An electronics cabinet hangs from the top plate of a surgical stand, beside the column, and needs a stay that keeps its lower part from swinging. The column is 85 mm in diameter and has two M8 threads in its rear, 14 mm apart in height. Taking its axis as datum, the cabinet's rear wall lies 60 mm behind it, with two M6 screws coming from inside at 78 and 101 mm to the side. A moving arm passes 120 mm behind the datum. The stay sits 199 mm below the top plate; a 200 N push on the cabinet's lower end, 527 mm below the plate, loads it with 530 N. Thirty a year are needed.

The stay bridges a round column and a flat wall that do not line up, so I mill it from one aluminium block, 28 mm high.

At the column it is a 40 mm wide saddle cut to the 85 mm diameter. The hollow seats itself on the column, and two M8 screws through the saddle pull it tight. Only their friction keeps it from sliding round the column: the load turns it with 530 × 90 = 48 N·m, and screws tightened to 15 kN each hold 2 × 15,000 × 0.1 × 42.5 = 128 N·m, even on paint with a friction of 0.1. From there a 16 mm thick arm runs behind the cabinet's wall to the two M6 threads, which go right through it, so no nuts have to be held behind the cabinet.

The arm's root is on average 70 mm from the two screws. The load bends it with 530 × 70 = 37 N·m, and 28 × 16² / 6 = 1,195 mm³ gives 31 MPa. An R 9 fillet eases the corner at the saddle. The arm ends 76 mm behind the column's axis, well short of the moving arm.

The part in CadQuery (millimetres):

```python
"""Cabinet stay. It bolts the chassis, which is the cabinet's rear wall, to the column.

The origin lies on that wall's rear face, at the stay's mid-height; the column's axis stands at X -43, Y -60. Y points to the rear, Z up.
"""

import cadquery as cq

CLEARANCE = {3: 3.4, 4: 4.5, 5: 5.5, 6: 6.6, 8: 9, 10: 11, 12: 13.5}
COLUMN_X = -43
COLUMN_Y = -160
COLUMN_D = 85
CABINET_Y = (-330, -100)
STAY_H, STAY_T, STAY_SADDLE, STAY_HOLES = 28, 16, 40, (35, 58)
STAY_SCREW_M, SADDLE_SCREW_M = 6, 8

left, right, deep = COLUMN_X - STAY_SADDLE / 2, STAY_HOLES[1] + 12, -26

column = (
    cq.Workplane("XY", origin=(COLUMN_X, COLUMN_Y - CABINET_Y[1], 0))
    .circle(COLUMN_D / 2)
    .extrude(STAY_H, both=True)
)

stay = (
    cq.Workplane("XY")
    .polyline([
        (left, deep), (left + STAY_SADDLE, deep), (left + STAY_SADDLE, 0),
        (right, 0), (right, STAY_T), (left, STAY_T),
    ])
    .close()
    .extrude(STAY_H / 2, both=True)
    .edges(cq.selectors.NearestToPointSelector((left + STAY_SADDLE, 0, 0)))
    .fillet(9)
    .cut(column)
)

rear = cq.Workplane("ZX", origin=(0, STAY_T, 0))
stay = (
    stay.copyWorkplane(rear)
    .pushPoints([(z, COLUMN_X) for z in (-7, 7)])
    .hole(CLEARANCE[SADDLE_SCREW_M])
    .copyWorkplane(rear)
    .pushPoints([(0, x) for x in STAY_HOLES])
    .hole(STAY_SCREW_M)
)

result = stay
```
